A soft-serve freezer's beater turns on this shaft inside the ice cream, at 142 rpm with 45 N m, and 70 N m at peak. Depths are from the cylinder's mouth. In front the shaft runs in a plastic bush with a 12 mm bore, from -5 mm to its flange face at 4 mm, and needs 1.5 mm of end float there. Behind, it plugs into a reducer's hollow output: bore 20.1 mm, 17.1 mm across a flat, mouth at 354.7 mm, floor at 385.1 mm. Two carrier plates, 6 mm thick with 20.2 mm bores, are welded on at 44 and 260 mm, and three slanted vanes round it at 26 mm. A rubber face seal for a 20 mm shaft grips it just behind the second plate. The whole beater is pulled out forwards by hand and washed daily. Make 200 a year.

The shaft touches food and is welded, so it is stainless 304, turned from one bar to 389.5 mm.

The body is 20 mm throughout, to suit plates, seal and reducer. In front a 12 mm nose runs in the bush; its shoulder stands at 5.5 mm, 1.5 mm behind the bush's flange, which is the float asked for. The rear end stops 0.1 mm short of the reducer's floor, so thrust goes there.

A flat, 17 mm across and 32 mm long, drives the shaft. It needs no key or screw, so the beater simply slides out. Taken as a 17 mm round, the section there sees 16 x 70,000 / (π x 17³) = 73 MPa in shear at peak. The flat itself carries about 15 kN on half its width, some 71 MPa on average and about twice that at its edge.

The shank is ground where the seal grips, and chamfers at both ends help it find bush and socket.

The part in FreeCAD (millimetres):

```python
"""Beater shaft."""

import FreeCAD as App
import Part
from FreeCAD import Vector


SPIGOT_H = 3
NOSE_D = 12
NOSE_L = 4.5
NOSE_FLOAT = 1.5
BUSH_FLANGE = (20, 1)
SHAFT_D, SHAFT_END, SHAFT_FLAT, SHAFT_FLAT_L = 20, 385, 17, 32


def turned(points):
    """A body of revolution from its profile of (radius, place along the axis)."""
    profile = Part.makePolygon([Vector(x, 0, z) for x, z in points + points[:1]])
    return Part.Face(profile).revolve(Vector(0, 0, 0), Vector(0, 0, 1), 360)


SHOULDER_Y = SPIGOT_H + BUSH_FLANGE[1] + NOSE_FLOAT


def make_beater_shaft():
    r = SHAFT_D / 2
    shaft = turned([
        (0, -NOSE_L),
        (NOSE_D / 2 - 1, -NOSE_L),
        (NOSE_D / 2, 1 - NOSE_L),
        (NOSE_D / 2, SHOULDER_Y),
        (r - 1, SHOULDER_Y),
        (r, SHOULDER_Y + 1),
        (r, SHAFT_END - 1.5),
        (r - 1.5, SHAFT_END),
        (0, SHAFT_END),
    ])
    flat = Part.makeBox(r, 2 * SHAFT_D, SHAFT_FLAT_L + 1,
                        Vector(SHAFT_FLAT - r, -SHAFT_D, SHAFT_END - SHAFT_FLAT_L))
    return shaft.cut(flat)


result = make_beater_shaft()
Part.show(result)
```
